- Corner upright of a drone's battery cage; all four corners should take the same part. 800 a year.
- Datum: top of the cage floor, z up, mm. The roof's underside is at 106.5.
- Floor and roof have a 3.4 hole on the upright's axis.
- Front plate, or a strap at the rear: 3.4 holes at z 12, 40.5 and 69; the strap uses 40.5 only.
- Side plates: 3.4 holes at z 25 and 88.
- All plates are 2 thick. Their holes lie 4 from the cage's outer corner faces, and the battery needs the room inside, from 11 inward of the side faces.
- If the 4.5 kg battery jumps at 2.5 g, it lifts the roof with 110 N, shared by four uprights.

Square bar, 8 mm, puts its axis 4 mm from both outer faces as the plates ask, and leaves 3 mm beside the battery's room. It is 6061, sawn to 106.5 mm, then drilled and tapped in a jig; no milling is needed.

M3 threads go into both ends, 7.5 mm deep, with 2.5 mm of metal round them. The three front and two side threads run right through. That way a strut can be turned to serve any corner, and there is only one kind to stock. The side threads sit at different heights from the front ones, so no two cross. The lowest, at z 12, stays 2 mm clear of the end thread's core hole.

Load hardly matters: 110 N shared by four is 28 N a strut. The section is set by the threads.

CAD program (CadQuery, mm):

```python
"""Cage strut."""

import cadquery as cq

PITCH = {2.5: 0.45, 3: 0.5, 4: 0.7, 5: 0.8, 6: 1}
PLATE_T = 2
BAR_TOP = 245
CAGE_TOP = 355.5
STRUT = 8
STRUT_TAP = 7.5
FLOOR_TOP = BAR_TOP + PLATE_T
ROOF_Z = CAGE_TOP - PLATE_T
FRONT_SCREW_Z = (259, 287.5, 316)
SIDE_SCREW_Z = (272, 335)
UP, DOWN = (0, 0, 1), (0, 0, -1)


def tapped(body, d, depth, point, way=UP):
    """Blind threads, with the core hole running on under them."""
    mouth = cq.Workplane(cq.Plane(point, (1, 0, 0), way))
    return (
        body.copyWorkplane(mouth)
        .pushPoints([(0, 0)])
        .hole(d, depth)
        .pushPoints([(0, 0)])
        .hole(d - PITCH[d], depth + 2 * PITCH[d])
    )


length = ROOF_Z - FLOOR_TOP
strut = (
    cq.Workplane("XY")
    .box(STRUT, STRUT, length, centered=(True, True, False))
    .copyWorkplane(cq.Workplane("XZ", origin=(0, -STRUT / 2, 0)))
    .pushPoints([(0, z - FLOOR_TOP) for z in FRONT_SCREW_Z])
    .hole(3, STRUT)
    .copyWorkplane(cq.Workplane("YZ", origin=(STRUT / 2, 0, 0)))
    .pushPoints([(0, z - FLOOR_TOP) for z in SIDE_SCREW_Z])
    .hole(3, STRUT)
)
strut = tapped(strut, 3, STRUT_TAP, (0, 0, length))
strut = tapped(strut, 3, STRUT_TAP, (0, 0, 0), DOWN)

result = strut
```
